Loose threads must be kept from winding in behind a textile cutter's blade, and the cut cloth led past the strut that stands there. Datum is the blade axis at the blade's front face, x to the rear, y up, z outward: the blade is 1 mm thick and 94 to 100 mm across, with a 10° bevel 5.4 mm wide on its back; the strut's back lies at z −8 and its front edge at x −1, from y −48 to −20, with M2.5 holes at (9.5, −25) and (9.5, −41) for button heads 1.4 mm high. The base's top is at y −48, and lays are up to 20 mm thick. Quantity: 500 a year.

What touches a running blade has to give way, so this is a strip of 0.3 mm spring steel, laser-cut, bent and blackened. It is 26.8 mm high, from 0.2 mm above the base to well over a 20 mm lay.

The flat part lies on the strut's back under the two screws. From there the strip rises to a crest and then runs down at 34° to the blade's back. The crest stands about 0.17 mm beyond the screw heads, so cloth slides over them without catching.

The strip is free over the 19 mm from the screw heads to its tip and gives about 5 N/mm, so 0.1 mm of blade run-out costs about 0.5 N. At the lower end the blade's bevel falls away from the strip, so a small toe, 1 mm long, follows it. Bends have an inside radius of 1.5 mm, five thicknesses, so that the hard strip doesn't crack.

The part in CadQuery (millimetres):

```python
"""Thread-stop clip."""

import cadquery as cq

BASE_T = 10
AXIS_Z = 58
BLADE_T = 1
PLATE_BACK = -8
CLIP_T, CLIP_RADIUS, CLIP_X, CLIP_Y = 0.3, 1.5, (14, 5, 1, -12), (BASE_T + 0.2 - AXIS_Z, -21)
CLIP_CREST, CLIP_TOE = 1.8, (1, 4.5)  # the crest leads the cloth over the screws, the toe follows the blade's bevel
CLIP_SCREWS, CLIP_HOLE = [(9.5, -25), (9.5, -41)], 2.9


def strip_side(points, offset):
    """The sharp corners of one side of a bent strip, from the corners of its middle line."""
    corners = [cq.Vector(x, z, 0) for x, z in points]
    normals = [cq.Vector(0, 0, 1).cross((b - a).normalized()) for a, b in zip(corners, corners[1:])]
    return [
        p + (m + n) * (offset / (1 + m.dot(n)))
        for p, m, n in zip(corners, normals[:1] + normals, normals + normals[-1:])
    ]


def clip_path():
    seat = PLATE_BACK - CLIP_T / 2
    return list(zip(CLIP_X, (seat, seat, seat - CLIP_CREST, -BLADE_T - CLIP_T / 2)))


*_, crest, tip = path = clip_path()
ramp = cq.Vector(tip[0] - crest[0], 0, tip[1] - crest[1])
below, above = strip_side(path, CLIP_T / 2), strip_side(path, -CLIP_T / 2)

clip = (
    cq.Workplane("XZ", origin=(0, CLIP_Y[0], 0))
    .polyline([(p.x, p.y) for p in below + above[::-1]])
    .close()
    .extrude(CLIP_Y[0] - CLIP_Y[1])
)

# each bend has the inner radius on one side and a strip's thickness more on the other
for corner, radius in (
    (below[1], CLIP_RADIUS),
    (above[1], CLIP_RADIUS + CLIP_T),
    (above[2], CLIP_RADIUS),
    (below[2], CLIP_RADIUS + CLIP_T),
):
    middle = (corner.x, sum(CLIP_Y) / 2, corner.y)
    clip = clip.edges(cq.selectors.NearestToPointSelector(middle)).fillet(radius)

toe = (
    cq.Workplane(cq.Plane((tip[0], CLIP_Y[0], tip[1]), xDir=ramp, normal=ramp.cross(cq.Vector(0, 1, 0))))
    .polyline([(0, 0), (CLIP_TOE[0], 0), (0, CLIP_TOE[1])])
    .close()
    .extrude(CLIP_T / 2, both=True)
)

holes = (
    cq.Workplane("XY", origin=(0, 0, PLATE_BACK - 1))
    .pushPoints(CLIP_SCREWS)
    .circle(CLIP_HOLE / 2)
    .extrude(1 - PLATE_BACK)
)

result = clip.union(toe).cut(holes)
```
